Low on a patrol robot's nose, a dark bar has to carry the bumper's line from the centre bumper round toward the right wheel, and pass light bumps on to a contact strip behind the 3 mm plastic skin. Measured from the robot's middle (x right, y forward, z from the floor), the skin runs from about y 541 at x 173 back to about y 505 at x 288; its lower edge is at z 112, and the centre bumper ends on a slanting line from x 176 at z 112 to x 171 at z 135. It lives in spray, grit and sun, and 100 are needed a year.

The back of this bar must follow a skin that curves away by some 36 mm over its length, and only 100 are needed a year. A mould for that isn't worth its price, so I print it in PA12 powder, then fill and paint it black.

It is 23 high, from the skin's lower edge at 112 up to 135, and stands 8 proud of the skin, so that it meets an obstacle first. The back is offset by 0.1 for a film of adhesive. Glue over the whole back spreads a bump over the skin, which has to bend in to close the contact strip, and it needs no holes there.

The inner end is cut along the centre bumper's slanting edge with a gap of 0.3. The outer end stops square at x 288.

CAD program (build123d, mm):

```python
"""Right bumper wing."""

import math
from bisect import bisect
from functools import cache
from itertools import accumulate
from build123d import *

CUT, KEEP = Mode.SUBTRACT, Mode.INTERSECT
SKIRT_Z, PLUG_Z = 112, 90  # lower edge of the shell, and of the tool that forms it
ROOF = [(-490, 486), (-340, 492), (-150, 497), (0, 486), (200, 446), (300, 412), (390, 374), (460, 333), (520, 295), (570, 264)]  # y, z
BASE_RINGS = [  # share of the roof's height, half width, tail y, nose y, fullness behind, fullness ahead
    (0.00, 339, -482, 544, 5.2, 6.4),
    (0.27, 336, -475, 541, 5.0, 6.4),
    (0.51, 333.5, -459, 537, 4.9, 6.4),
    (0.68, 331.5, -439, 532, 4.9, 6.4),
    (0.85, 326, -410, 524, 4.6, 6.0),
    (0.93, 319, -387, 513, 3.9, 5.3),
    (0.975, 306, -362, 474, 2.9, 3.8),
    (1.00, 286, -330, 388, 2.2, 2.2),
    (1.012, 240, -280, 300, 2.0, 2.0),
]
CROWN_Z = 508  # top of the tool, inside the tower's opening
TOWER_RINGS = [  # z, half width, tail y, nose y, fullness
    (350, 320, -400, 410, 2.05),
    (430, 305, -360, 358, 2.05),
    (490, 293, -332, 328, 2.05),
    (540, 283, -311, 309, 2.07),
    (600, 274, -294, 294, 2.1),
    (735, 259, -268, 274, 2.17),
    (875, 246, -247, 260, 2.25),
    (1040, 232, -224, 245, 2.3),
    (1140, 224, -213, 235, 2.28),
    (1175, 218, -209, 227, 2.2),
    (1200, 208, -205, 212, 2.08),
    (1222, 194, -197, 193, 2.0),
    (1270, 160, -173, 149, 2.0),
]
SEAM, BOND = 0.6, 0.1  # gap between covers; film of glue
FRONT_BUMPER = [(-179, 100, 0), (179, 100, 0), (143, 250, 14), (-143, 250, 14)]
WING_TOP_Z = 135
WING_END_X = 288
Y = Vector(0, 1, 0)
Z = Vector(0, 0, 1)


def outline(corners, grow=0):
    """A face through corners (u, v) or (u, v, radius), made larger all round by grow."""
    with BuildLine() as line:
        radii = [c[2] if len(c) > 2 else 0 for c in corners]
        points, ends = [Vector(c[0], c[1]) for c in corners], []
        for before, point, after, radius in zip(points[-1:] + points, points, points[1:] + points[:1], radii):
            back, on = (before - point).normalized(), (after - point).normalized()
            run = radius / math.tan(math.radians(back.get_angle(on)) / 2)
            ends.append((point + back * run, point + on * run))
            if radius:
                TangentArc(*ends[-1], tangent=-back)
        for a, b in zip(ends, ends[1:] + ends[:1]):
            if (a[1] - b[0]).length > 1e-4:
                Line(a[1], b[0])
    face = Face(line.wire().offset_2d(grow, Kind.INTERSECTION) if grow else line.wire())
    return face if face.normal_at().Z > 0 else -face


def box_line(u0, u1, v0, v1, radius=0):
    return [(u0, v0, radius), (u1, v0, radius), (u1, v1, radius), (u0, v1, radius)]


def from_end(face, end, inner):
    """An outline (x, z) drawn through the nose (1) or the tail (-1)."""
    return Plane.XZ.offset(-end * inner) * face, Y * end


def prism(opening):
    face, way = opening
    return Solid.extrude(face, way * 300)


def table(rows, at):
    """The row at that value of the first column, on curves through the rows that never overshoot them."""
    k = min(max(bisect([r[0] for r in rows], at) - 1, 0), len(rows) - 2)
    rate = lambda i: [(v - u) / (rows[i + 1][0] - rows[i][0]) for u, v in zip(rows[i], rows[i + 1])]
    mean = lambda a, b: [2 * p * q / (p + q) if p * q > 0 else 0 for p, q in zip(a, b)]
    first, last = mean(rate(max(k - 1, 0)), rate(k)), mean(rate(k), rate(min(k + 1, len(rows) - 2)))
    h = rows[k + 1][0] - rows[k][0]
    t = (at - rows[k][0]) / h
    return [(1 + 2 * t) * (1 - t) ** 2 * a + t * (1 - t) ** 2 * h * p + t * t * (3 - 2 * t) * b + t * t * (t - 1) * h * q
            for a, b, p, q in zip(rows[k], rows[k + 1], first, last)][1:]


def polar(radius, angle):
    return radius * math.cos(math.radians(angle)), radius * math.sin(math.radians(angle))


def oval(angle, fullness):
    """A point of the unit superellipse."""
    c, s = polar(1, angle)
    k = (abs(c) ** fullness + abs(s) ** fullness) ** (-1 / fullness)
    return c * k, s * k


BASE_RUN = [0, *accumulate(math.hypot(400 * (b[0] - a[0]), b[1] - a[1], (b[3] - a[3]) / 2) for a, b in zip(BASE_RINGS, BASE_RINGS[1:]))]
BASE_ROWS = [(run, *ring) for run, ring in zip(BASE_RUN, BASE_RINGS)]


def base_point(run, angle):
    """The base's outside: run counts up from the skirt, angle from the right flank toward the nose."""
    share, half, tail, nose, behind, ahead = table(BASE_ROWS, run)
    front = 0.5 + 0.5 * math.tanh(4 * math.sin(math.radians(angle)))
    c, s = oval(angle, behind + (ahead - behind) * front)
    y = s * (-tail + (nose + tail) * front)
    return Vector(half * c, y, PLUG_Z + share * (table(ROOF, y)[0] - PLUG_Z))


def tower_point(z, angle):
    """The tower's outside."""
    half, tail, nose, fullness = table(TOWER_RINGS, z)
    c, s = oval(angle, fullness)
    return Vector(half * c, s * (-tail + (nose + tail) * (1 + s) / 2), z)


def normal(skin, u, angle):
    return (skin(u, angle + 0.2) - skin(u, angle - 0.2)).cross(skin(u + 0.5, angle) - skin(u - 0.5, angle)).normalized()


def skin_rings(skin, first, last, count, step, depth):
    """Sections of a skin, that deep under its outside; the first lies level, and so does the tower's last."""
    rings = []
    for k in range(count + 1):
        u, points = first + (last - first) * k / count, []
        for angle in range(-90, 91, step):
            n = normal(skin, u, angle)
            if k == 0 or (k == count and skin is tower_point):
                n = Vector(n.X, n.Y, 0) / (1 - n.Z ** 2)
            p = skin(u, angle) - n * depth
            points.append(Vector(p.X if abs(angle) < 90 else 0, p.Y, p.Z))
        rings.append(points)
    return rings


def lofted(rings):
    """The solid through the right halves of its sections."""
    wires = []
    for points in rings:
        ends = [Vector(points[1].X, 0, 0), Vector(-points[-2].X, 0, 0)]
        left = [Vector(-p.X, p.Y, p.Z) for p in points[::-1]]
        wires.append(Wire([Edge.make_spline(half, ways, parameters=list(range(len(points))), scale=False) for half, ways in ((points, ends), (left, ends[::-1]))]))
    return Solid.make_loft(wires)


@cache
def base_body(depth=0):
    rings = skin_rings(base_point, 0, BASE_RUN[-1], 24, 5, depth)
    for size, level in ((1 - 0.08 * k, (k / 8) ** 2) for k in range(1, 9)):
        roof = [Vector(p.X * size, p.Y * size, p.Z + table(ROOF, p.Y * size)[0] - table(ROOF, p.Y)[0]) for p in rings[24]]
        rings.append([p + Z * (CROWN_Z - depth - p.Z) * level for p in roof])
    return lofted(rings)


def mirrored(part):
    with BuildPart() as other:
        mirror(part, about=Plane.YZ)
    return other.part


def overlay(face, proud):
    """A bar that lies on the nose."""
    with BuildPart() as bar:
        add(prism(from_end(face, 1, 440)))
        add(base_body(-proud), mode=KEEP)
        add(base_body(-BOND), mode=CUT)
    return bar.part


@cache
def make_bumper_wing(side=1):
    if side < 0:
        return mirrored(make_bumper_wing())
    return overlay(outline(box_line(0, WING_END_X, SKIRT_Z, WING_TOP_Z)).cut(outline(FRONT_BUMPER, SEAM / 2)).face(), 8)


result = make_bumper_wing()
```
